Folding arm for a small quadcopter, front left. Origin: rotor axis, arm's upper face; x outboard, y rearward, z up.

- Hinge: fixed post, 5.25 mm, at (-75.5, 7). The body leaves z = -1.8 to -9.2 for the root, and -1.9 to -9.05 round the post. The arm folds rearward by 118°.
- A sprung ridge on the body, radius 1.2, stands 27° from -x toward -y, its free crest 4.95 mm from the hinge axis. It must click at both ends, bent back 0.4 mm. The body's flanks stop the arm there.
- Motor: 8 x 16 mm along x, front face at x = -9.2, axis at z = -6. A silicone pad under the arm's roof, 10 x 2 x 1.4 mm and squeezed by a fifth, presses it down. Gear: radius 8.1, z = -5.35 to -2.9, with a 4 mm stem going up.
- The cover below carries both. Its 1.4 mm screws are at (-11.3, ±6.6) and (-40, 0), seating at z = -9; a barb at its outer end starts at z = -9.1.
- Two 0.7 mm leads run to the body past the post.
- Folded blades pass at z = -14, and the cap of their hub at z = -12.4.
- Two 2.6 mm pegs for a blade guard stand on the pod, 9.8 mm from the rotor axis and 34° to each side of x, up to z = -1.8.

Lift is 0.45 N, and falls of 1 m occur. 200,000 a year.

Everything inside goes in from below, so the arm is an ABS injection moulding in the form of an open channel. It is 11 mm wide and 12 mm deep with 0.9 mm walls, which just holds the 8 mm motor and stays 2 mm above the folded blades, but only 0.4 mm above the cap of their hub, so the arm can't grow deeper. The end widens to a round pod, 20.4 mm across, over the gear, with a 7 mm hole for its stem.

The root drops to a flat eye between z = -2 and -9. Its 5.4 mm hole has about 0.2 mm of play on the post. Two notches in the rim, 118° apart, stop the ridge 5.35 mm from the axis, which gives the 0.4 mm of preload.

A window in the eye lets the leads out beside the hinge sleeve, where folding moves them least. A spine and a strut tie the sleeve to the channel, because the folded arm meets its stop there. Screw bosses end at z = -9. Six 2.6 mm holes vent the motor, and a window in the pod's end takes a catch on the cover.

The part in CadQuery (millimetres):

```python
"""Front left arm. It is drawn with y forward, and the last step mirrors it to the brief's y."""

import math
import cadquery as cq

WALL = 1.0
DRAFT = 1.0
SHUT_OFF = 3  # lean of the edges along which the mould's halves shut on each other
RIB_DRAFT = 0.6
GAP = 0.1  # between fixed mouldings
SMALL_PILOT = 1.1
SMALL_BOSS = 3.2
SMALL_TOWER = 4.7
SWEEP = 27  # of each open arm from the cross axis
FRONT_FOLD = 118
ARM_W, ARM_H = 11, 12
ARM_WALL = 0.9
ARM_DRAFT = 0.7
HINGE = (-75.5, -7)
ROOT_TOP, ROOT_BOTTOM = -2, -9
ROOT_ROOF = 1.4
STEP = (-54.5, -58)  # the slanting step, at the inner and the outer wall
FRONT_RAMP = (-59, -63.5)
EYE_R = 5.9
ELBOW = 35
POST_D, SLEEVE_D = 5.4, 7.6
EYE_WINDOW = (130, 305)  # the leads leave the eye between these angles
CLICK_R, CLICK_DEPTH, CLICK_PRELOAD = 1.2, 0.95, 0.4  # a ridge reaches this deep into the eye's rim, and its notch holds it this far back
WEB, WEB_END = 1.5, -53  # stiffens the root
POD_R = 10.2
DOME = [(9, 0), (8.6, 0.9), (7.6, 1.3), (4.2, 1.9)]
POD_HOLE = 7
LEDGE_SHIFT, LEDGE_Z = 1.7, -6
LATCH_W, LATCH_Z = 5, -9.3
COLLAR_X, COLLAR_W = -9.3, 12.6
GUARD_PEG_D, GUARD_PEG_R, GUARD_PEG_ANGLE, GUARD_PEG_Z = 2.6, 9.8, 34, -1.8
VENT_D, VENT_X, VENT_PITCH, VENT_ROWS = 2.6, -18.5, 5, 4.8
EAR, EAR_TOP, EAR_Z = (-11.3, 6.6), -3.6, -9
COVER_SCREW_X, COVER_END = -40, -60
MOTOR_Z = -6
Z = cq.Vector(0, 0, 1)
BOTH = (1, -1)


def tan(degrees):
    return math.tan(math.radians(degrees))


def polar(r, degrees, centre=(0, 0)):
    return centre[0] + r * math.cos(math.radians(degrees)), centre[1] + r * math.sin(math.radians(degrees))


def oblong(x0, x1, y0, y1):
    return [(x1, y0), (x1, y1), (x0, y1), (x0, y0)]


def outline(points, inset=0, r=0):
    """A wire from anticlockwise corners, drawn inset inside them; r rounds the corners."""
    corners = []
    for a, b, c in zip(points[-1:] + points[:-1], points, points[1:] + points[:1]):
        a, b, c = cq.Vector(*a), cq.Vector(*b), cq.Vector(*c)
        u, v = (b - a).normalized(), (c - b).normalized()
        corners.append(b + Z.cross(u + v) * (inset / (1 + u.dot(v))))
    wire = cq.Wire.makePolygon(corners, close=True)
    return wire.fillet2D(r - inset, wire.Vertices()) if r else wire


def rounded(wire, corner, r):
    """The wire with a fillet at one corner."""
    vertex = min(wire.Vertices(), key=lambda v: (v.Center() - cq.Vector(*corner)).Length)
    return wire.fillet2D(r, [vertex])


def drafted(plan, z0, z1, angle, at):
    """A solid from z0 to z1, narrowing by the draft angle on its way; plan(inset) draws its section, with no inset at the height at."""
    way = math.copysign(1, z1 - z0)
    sections = [plan(way * (z - at) * tan(angle)).translate(cq.Vector(0, 0, z)) for z in (z0, z1)]
    return cq.Workplane(obj=cq.Solid.makeLoft(sections, True))


def prism(points, z0, z1, angle=DRAFT, at=None, r=0):
    """The outline extruded from z0 to z1, narrowing by the draft angle on its way; it has its own size at the height at."""
    return drafted(lambda inset: outline(points, inset, r), z0, z1, angle, z0 if at is None else at)


def rib(x0, x1, y0, y1, root, tip):
    """A drafted rib that has these sizes at its tip."""
    return prism(oblong(x0, x1, y0, y1), root, tip, RIB_DRAFT, at=tip)


def peg(at, d, root, tip, angle=RIB_DRAFT):
    """A boss, or the core of a hole, along z; d holds at the tip."""
    base, way = cq.Vector(*at, root), Z * math.copysign(1, tip - root)
    high = abs(tip - root)
    if angle:
        solid = cq.Solid.makeCone(d / 2 + high * tan(angle), d / 2, high, base, way)
    else:
        solid = cq.Solid.makeCylinder(d / 2, high, base, way)
    return cq.Workplane(obj=solid)


def domed(at, d, root, tip, angle, r):
    return peg(at, d, root, tip, angle).edges(">Z").fillet(r)


def pilot(at, d, mouth, end):
    """The drafted hole for a tapping screw, with a lead-in; d holds halfway down."""
    hole = peg(at, d - abs(end - mouth) * tan(RIB_DRAFT), mouth, end)
    return hole.union(peg(at, d - 0.1, mouth, mouth + math.copysign(0.25, end - mouth), 45))


def elbow_points(wall=0):
    """The outer wall's bend, its two tangents to the eye, and the inner wall's bend."""
    half, r = ARM_W / 2 - wall, EYE_R - wall
    outer, inner = polar(r, 90 + ELBOW, HINGE), polar(r, -SWEEP, HINGE)
    return (outer[0] + (half - outer[1]) / tan(ELBOW), half), outer, inner, (inner[0] + (-half - inner[1]) * tan(SWEEP), -half)


def arm_plan(wall=0):
    half = ARM_W / 2 - wall
    bend, outer, inner, crook = elbow_points(wall)
    plan = (
        cq.Workplane("XY")
        .moveTo(*inner)
        .lineTo(*crook)
        .lineTo(0, -half)
        .lineTo(0, half)
        .lineTo(*bend)
        .lineTo(*outer)
        .threePointArc(polar(EYE_R - wall, 230, HINGE), inner)
        .close()
        .val()
    )
    return rounded(rounded(plan, bend, 8 - wall), crook, 2 + wall)


def under_arm(ramp):
    """All that lies below the arm's underside."""
    profile = [(-120, -60), (40, -60), (40, -ARM_H), (ramp[0], -ARM_H), (ramp[1], ROOT_BOTTOM), (-120, ROOT_BOTTOM)]
    return cq.Workplane("XZ").polyline(profile).close().extrude(40, both=True)


def arm_body(wall=0):
    """The arm's outside, or with a wall the room in it; both run on below the underside."""
    low, lean = -ARM_H - 1 - wall, (STEP[1] - STEP[0]) / ARM_W
    step = [(sum(STEP) / 2 + 1.5 * wall + lean * y, y) for y in (-15, 15)]
    root_top = ROOT_TOP - wall * ROOT_ROOF / ARM_WALL
    body = drafted(lambda inset: arm_plan(wall + inset), low, -wall, ARM_DRAFT, ROOT_BOTTOM)
    body = body.cut(prism([*step, (-100, 15), (-100, -15)], 1, root_top, 15, at=ROOT_TOP))
    if not wall:
        body = body.faces(">Z").edges("|X").fillet(0.5)
    elif wall == ARM_WALL:
        roof = body.faces(">Z")
        root_roof = body.faces("|Z").filter(lambda f: abs(f.Center().z - root_top) < 0.01)
        body = body.newObject(roof.edges("|X").vals() + root_roof.edges("not >X").vals()).fillet(wall / 2)

    flare = (ARM_H + 1) * tan(DRAFT)
    dome = [(r - 0.5 * wall, z - wall) for r, z in DOME]
    profile = [(0, low), (POD_R - wall, low), (POD_R - wall - flare, -0.3 - wall), (POD_R - wall - flare - 0.3, 0.1 - wall),
               (dome[0][0] - 0.3 * wall, 0.1 - wall), *dome[1:], (0, dome[-1][1])]
    pod = cq.Workplane("XZ").polyline(profile).close().revolve(360, (0, 0, 0), (0, 1, 0))
    ledge = peg((LEDGE_SHIFT, 0), 2 * (POD_R - wall) - 0.4, low, LEDGE_Z - wall, DRAFT)
    if wall == ARM_WALL:
        ledge = ledge.faces(">Z").edges().fillet(wall / 2)
    return body.union(pod).union(ledge)


def ears():
    return [(EAR[0], side * EAR[1]) for side in BOTH]


def ear_towers(low, grow=0):
    """The cover's two ears, which run through the arm's walls to its floor."""
    x, y = EAR

    def plan(inset):
        r, foot = SMALL_TOWER / 2 + grow - inset, y / 2 - grow + inset
        return (
            cq.Workplane("XY")
            .moveTo(x - r, foot)
            .lineTo(x + r, foot)
            .lineTo(x + r, y)
            .threePointArc((x, y + r), (x - r, y))
            .close()
            .val()
        )

    tower = drafted(plan, low, EAR_Z, RIB_DRAFT, EAR_Z)
    return [tower, tower.mirror("XZ")]


def root_webs():
    """A spine from the hinge sleeve along the root, and a strut from the sleeve to the crook, where the folded arm meets its stop."""
    knee, crook = (HINGE[0] - HINGE[1] / tan(ELBOW), 0), elbow_points(ARM_WALL / 2)[3]
    jog = WEB / 2 * tan(ELBOW / 2)
    spine_plan = [polar(WEB / 2, ELBOW - 90, HINGE), (knee[0] + jog, -WEB / 2), (WEB_END, -WEB / 2), (WEB_END, WEB / 2), (knee[0] - jog, WEB / 2), polar(WEB / 2, ELBOW + 90, HINGE)]
    strut_plan = [polar(3, -SWEEP, HINGE), polar(EYE_R - ARM_WALL / 2, -SWEEP, HINGE), crook, (COVER_END - 0.5, crook[1]), (COVER_END - 0.5, crook[1] + 0.8),
                  (crook[0] + 2.5, crook[1] + 2.2), (crook[0] + 1.5, -1), polar(3, ELBOW, HINGE)]
    room = arm_body(ARM_WALL / 4)
    return [prism(plan, -0.5, ROOT_BOTTOM, RIB_DRAFT, at=ROOT_BOTTOM).intersect(room) for plan in (spine_plan, strut_plan)]


def eye_window():
    fan = [HINGE, *[polar(10, EYE_WINDOW[0] + k * (EYE_WINDOW[1] - EYE_WINDOW[0]) / 3, HINGE) for k in range(4)]]
    return prism(fan, ROOT_BOTTOM - 1, ROOT_TOP - ROOT_ROOF, SHUT_OFF, at=MOTOR_Z).cut(peg(HINGE, SLEEVE_D + 0.6, 0, -12, 0))


def pod_window():
    return prism(oblong(POD_R, 15, -LATCH_W / 2, LATCH_W / 2), LEDGE_Z + 1, LATCH_Z)


def ear_notches():
    return ear_towers(-ARM_H - 1, GAP)


part = arm_body().union(rib(COLLAR_X, 0, -COLLAR_W / 2, COLLAR_W / 2, -ARM_H - 1, -0.4))
for at in ears():
    part = part.union(domed(at, SMALL_BOSS - 0.3, EAR_Z, EAR_TOP, 5, 0.9))
for side in BOTH:
    part = part.union(domed(polar(GUARD_PEG_R, side * GUARD_PEG_ANGLE), GUARD_PEG_D, LEDGE_Z - 0.5, GUARD_PEG_Z, 2, 0.6))
part = part.cut(arm_body(ARM_WALL))

# hinge sleeve with its webs, and the cover's boss
part = part.union(peg(HINGE, SLEEVE_D, ROOT_TOP - 0.5, ROOT_BOTTOM))
for web in root_webs():
    part = part.union(web)
part = part.union(peg((COVER_SCREW_X, 0), SMALL_BOSS, -0.5, EAR_Z))
part = part.cut(under_arm(FRONT_RAMP))
part = part.cut(peg(HINGE, POST_D, ROOT_BOTTOM - 1, 0)).cut(peg(HINGE, POST_D, ROOT_BOTTOM, ROOT_BOTTOM + 0.4, 45))
core = oblong(SLEEVE_D / 2 + 0.3, 8.6, -WEB / 2 - 1.4, -WEB / 2 - 0.1)  # between spine and strut
part = part.cut(
    prism(core, ROOT_BOTTOM - 1, ROOT_TOP - ROOT_ROOF, RIB_DRAFT, at=ROOT_TOP - ROOT_ROOF, r=0.5)
    .rotate((0, 0, 0), (0, 0, 1), ELBOW)
    .translate((*HINGE, 0))
)

# window for the leads, and the notches that click open and folded
part = part.cut(eye_window())
for turn in (0, FRONT_FOLD):
    part = part.cut(peg(polar(EYE_R + CLICK_R - CLICK_DEPTH + CLICK_PRELOAD, 180 - SWEEP + turn, HINGE), 2 * CLICK_R, 0, -5, 0))

# screw holes, and the notches that the cover's ears sit in
for notch in ear_notches():
    part = part.cut(notch)
for at in [*ears(), (COVER_SCREW_X, 0)]:
    part = part.cut(pilot(at, SMALL_PILOT, EAR_Z, EAR_TOP - WALL))
part = part.cut(pod_window())
part = part.cut(cq.Workplane("XY", origin=(0, 0, 3)).circle(POD_HOLE / 2).extrude(-4))
part = part.cut(
    cq.Workplane("XY", origin=(VENT_X, 0, 1))
    .rarray(VENT_PITCH, VENT_ROWS, 3, 2)
    .circle(VENT_D / 2)
    .extrude(-(1 + WALL + 0.05))
)

result = part.mirror("XZ")
```
